In a small walking robot's hip, this part hangs the leg's roll drive from its yaw drive. Datum: the hip's centre; z up the yaw axis, x forward along the roll axis.
- Yaw flange: faces down at z 80, 50 mm across; six M4 threads and three 4 mm pins on a 36 circle, one pin straight ahead.
- Roll drive: lies behind x −74, where its 92 mm case has six M4 threads on an 81 circle, the first 30° from vertical. Its 68 mm pilot reaches forward to its output flange at x −66.
- The leg's next link turns in front of x −64.
- The raised thigh needs the space more than 40 mm ahead of the yaw axis.
- A guard behind the bracket has two 6 mm pegs at y ±22, z 52.
- Loads: 811 N upward through the hip's centre on landing; 33.5 Nm about either axis.
- Four a year. Cost matters.

The two drives stand at right angles, so the part is an angle. Milling it wastes a block of about 3.5 kg; I cut 5052 plate by laser and bend it once, with a 12 mm inside radius.

The landing acts 70 mm ahead of the upright arm's middle: 811 × 0.07 = 57 Nm. At 72 mm wide and 8 mm thick that gives 74 MPa, against a yield near 190, which leaves room for the rise at the holes. The 8 mm also just fills the depth between the roll case and its flange.

The arms end in discs of 42 mm radius round the yaw axis and 48 round the roll axis, the second bored 68.3 mm for the pilot. The front edge is cut off at 32 mm for the thigh. Pin holes are reamed to 4.1 mm after bending, in a jig, since a bend scatters more than the pins allow. The two peg holes are left out of the laser's cut and drilled after bending too: their edges lie 5 mm from the start of the bend, which would pull them oval. The roll screws are countersunk, so nothing stands in the way of the turning link.

The model, in build123d:

```python
"""Hip bracket. An angle of bent plate from the yaw flange to the roll actuator. Its z axis is the yaw axis, and its origin the hip's centre."""

from build123d import *

X, Y, Z = Vector(1, 0, 0), Vector(0, 1, 0), Vector(0, 0, 1)
CLEAR = {2.5: 2.9, 3: 3.4, 4: 4.5}
SINK = {2.5: (2.6, 5.6), 4: (4.5, 9)}  # hole and countersink for ISO 10642
PEG_HOLE = 6.3
PLAY = 0.3  # on the diameter, round the roll drive's pilot
LEAD_IN = 0.6
ACT_FRONT = 8
ACT_PILOT_D = 68
ACT_PCD = 81
FLANGE_PCD = 36
BRACKET_T, BRACKET_BEND, BRACKET_W = 8, 12, 72  # plate, inside radius, width at the bend
BRACKET_R, BRACKET_NOSE = (42, 48), 32  # round the yaw and the roll axis; front edge
DRUM_PEGS = [(y, 52) for y in (-22, 22)]
YAW_FLANGE, ROLL_FLANGE = 80, 66  # from the hip's centre
PIN_HOLE = 4.1
DOWN = (Align.CENTER, Align.CENTER, Align.MAX)
CUT = Mode.SUBTRACT


def facing(at, z, x=None):
    """A place at a point, with its z axis (and x axis) along the given directions."""
    return Location(Plane(origin=at, x_dir=x, z_dir=z))


def circle_of(d, count, start=0, z=0):
    return [Pos(0, 0, z) * Rot(0, 0, start + 360 * k / count) * Pos(d / 2, 0, 0) for k in range(count)]


def on(place, spots):
    return [place * spot for spot in spots]


def raised(spots, height):
    return [spot * Pos(0, 0, height) for spot in spots]


def on_wall(x, points, way=1):
    """Places on an upright wall across the robot, looking forward (1) or back (-1)."""
    return [facing((x, y, z), X * way, Y) for y, z in points]


def posts(spots, d, depth, mode=Mode.ADD):
    """Round posts that reach down from each place."""
    with Locations(*spots):
        Cylinder(d / 2, depth, align=DOWN, mode=mode)


def holes(spots, d, depth):
    posts(spots, d, depth, CUT)


def lead_in(place, d):
    with Locations(place):
        Cone(d / 2, d / 2 + LEAD_IN, LEAD_IN, align=DOWN, mode=CUT)


def countersinks(spots, size, depth):
    """Holes for countersunk screws, whose cones centre the piece and leave it no play."""
    hole, sink = SINK[size]
    holes(spots, hole, depth)
    with Locations(*spots):
        Cone(hole / 2, sink / 2, (sink - hole) / 2, align=DOWN, mode=CUT)


def outline(points, radius=0):
    """A flat polygon, with rounded corners if a radius is given."""
    face = Face(Wire.make_polygon([Vector(*p) for p in points]))
    face = face if face.normal_at().Z > 0 else -face
    return face.fillet_2d(radius, face.vertices()) if radius else face


CASE_FRONT = circle_of(ACT_PCD, 6, 30, -ACT_FRONT)
FLANGE_SCREWS = circle_of(FLANGE_PCD, 6, 30)
FLANGE_PINS = circle_of(FLANGE_PCD, 3)


def flange_seat(place, thickness):
    """Six screw holes and three reamed pin holes in a metal piece that lies on an actuator's flange."""
    holes(on(place, raised(FLANGE_SCREWS, thickness)), CLEAR[4], thickness)
    holes(on(place, raised(FLANGE_PINS, thickness)), PIN_HOLE, thickness)
    for pin in on(place, FLANGE_PINS):
        lead_in(pin * Rot(180, 0, 0), PIN_HOLE)


def roll_drive(side):
    """The roll actuator in the hip bracket, its sockets turned up and outward."""
    return facing((-ROLL_FLANGE, 0, 0), X, Z) * Rot(0, 0, -60 * side)


BRACKET_FLANGE = facing((0, 0, YAW_FLANGE), -Z, X)
BRACKET_BACK = -ROLL_FLANGE - BRACKET_T
BRACKET_KNEE = (-ROLL_FLANGE + BRACKET_BEND, YAW_FLANGE - BRACKET_T - BRACKET_BEND)  # x and z of its bend's centre
BRACKET_SCREWS = raised(CASE_FRONT, BRACKET_T)


def plate_arm(radius, reach, root, bore=0):
    """An arm of a bent plate, from its bend at x = -reach, where it is root wide, to the disc round its axis."""
    with BuildSketch() as sketch:
        Circle(radius)
        add(outline([(0, radius), (-reach, root / 2), (-reach, -root / 2), (0, -radius)]))
        if bore:
            Circle(bore / 2, mode=CUT)
    return sketch.sketch


def bracket_yaw_arm():
    """Its front edge is cut back so that the thigh can come up."""
    return split(plate_arm(BRACKET_R[0], -BRACKET_KNEE[0], BRACKET_W, 18), Plane.YZ.offset(BRACKET_NOSE), Keep.BOTTOM)


def bracket_roll_arm():
    return plate_arm(BRACKET_R[1], BRACKET_KNEE[1], BRACKET_W, ACT_PILOT_D + PLAY)


yaw_arm, roll_arm = bracket_yaw_arm(), bracket_roll_arm()
with BuildPart() as part:
    extrude(Plane.XY.offset(YAW_FLANGE) * yaw_arm, amount=BRACKET_T, dir=-Z)
    with BuildSketch(Plane.XZ):
        with Locations(BRACKET_KNEE):
            Circle(BRACKET_BEND + BRACKET_T)
            Circle(BRACKET_BEND, mode=CUT)
            Rectangle(40, 40, align=(Align.MAX, Align.MIN), mode=Mode.INTERSECT)
    extrude(amount=BRACKET_W / 2, both=True)
    extrude(facing((BRACKET_BACK, 0, 0), X, -Z) * roll_arm, amount=BRACKET_T, dir=X)
    flange_seat(BRACKET_FLANGE, BRACKET_T)
    countersinks(on(roll_drive(1), BRACKET_SCREWS), 4, BRACKET_T)
    holes(on_wall(-ROLL_FLANGE, DRUM_PEGS), PEG_HOLE, BRACKET_T)

result = part.part
```
